A spring-loaded arm keeps the blade belt tight on our mower. I need the fixed pivot it swings on. Heights are above the deck's upper face.

The arm has a plain bronze bush, 16 bore and 25 long, between heights 20 and 45. It swings through 18 degrees and must stay free when everything is tight. The deck is 3 mm sheet with an 11 mm hole. An M10 bolt comes up through it and ends in a nut over a washer of 40 diameter, which also keeps the arm from lifting off.

Belt and spring together pull sideways with 540 N, at a height of 18.5. The nearest moving thing, the belt, passes about 50 from the axis. Dust and damp are constant, and there is engine vibration. 300 a year.

The bolt should only clamp, and the bush should run on a proper journal. So the post is a turned sleeve round the bolt, in C45 with zinc plating, bored 10.5.

The journal is 15.95, which leaves 0.05 in the bush. The post is 45.4 high, and the bush ends at 45. The washer therefore tightens onto the post, and the arm keeps 0.4 of end play.

Below 20 the post widens to a foot of 40, which carries the arm at its height and spreads the load over the thin deck. The side pull tips it with 540 × 18.5 = 10 N m. A round foot of 40 stays shut while the clamp exceeds 10,000 / (40 / 8) = 2 kN, which an M10 bolt gives easily.

CAD program (build123d, mm):

```python
"""Jockey post."""

import math
from build123d import *

PIVOT_D = 16
PIVOT_BUSH = (16, 22, 25)
PIN_PLAY = 0.05  # comes off every pin that runs in a bush
END_WASHER_D = 40
JOCKEY_ARM_Z = 35
JOCKEY_ARM_T = 10
JOCKEY_TOP = JOCKEY_ARM_Z + JOCKEY_ARM_T
JOCKEY_FOOT, JOCKEY_POST_L, JOCKEY_POST_BORE = JOCKEY_TOP - PIVOT_BUSH[2], JOCKEY_TOP + 0.4, 10.5
LEFT = (1, 0, 0)
FORE = (0, -1, 0)
FRONT_VIEW = Plane(origin=(0, 0, 0), x_dir=LEFT, z_dir=FORE)


def outline(*corners):
    """A face through corners (u, v); a third number rounds the corner, or chamfers it if it is negative."""
    points, runs = [Vector(c[0], c[1]) for c in corners], []
    for k, p in enumerate(points):
        size = corners[k][2] if len(corners[k]) > 2 else 0
        a, b = (points[k - 1] - p).normalized(), (points[(k + 1) % len(points)] - p).normalized()
        half = math.acos(max(-1, min(1, a.dot(b)))) / 2
        back = size / math.tan(half) if size > 0 else -size
        runs.append((p + a * back, p + (a + b).normalized() * (size / math.sin(half) - size) if size > 0 else None, p + b * back))
    edges = []
    for (start, middle, end), following in zip(runs, runs[1:] + runs[:1]):
        if (end - start).length > 1e-6:
            edges.append(Edge.make_three_point_arc(start, middle, end) if middle is not None else Edge.make_line(start, end))
        if (following[0] - end).length > 1e-6:
            edges.append(Edge.make_line(end, following[0]))
    face = Face(Wire(edges))
    return face if face.normal_at().Z > 0 else -face


def section(*corners):
    """The half section (radius, z) of a round piece."""
    return FRONT_VIEW * outline(*corners)


r, foot, bore = (PIVOT_D - PIN_PLAY) / 2, END_WASHER_D / 2, JOCKEY_POST_BORE / 2
with BuildPart() as post:
    revolve(section((bore, 0), (foot, 0, -0.5), (foot, JOCKEY_FOOT, -0.5), (r, JOCKEY_FOOT), (r, JOCKEY_POST_L, -0.5), (bore, JOCKEY_POST_L)), Axis.Z)

result = post.part
```
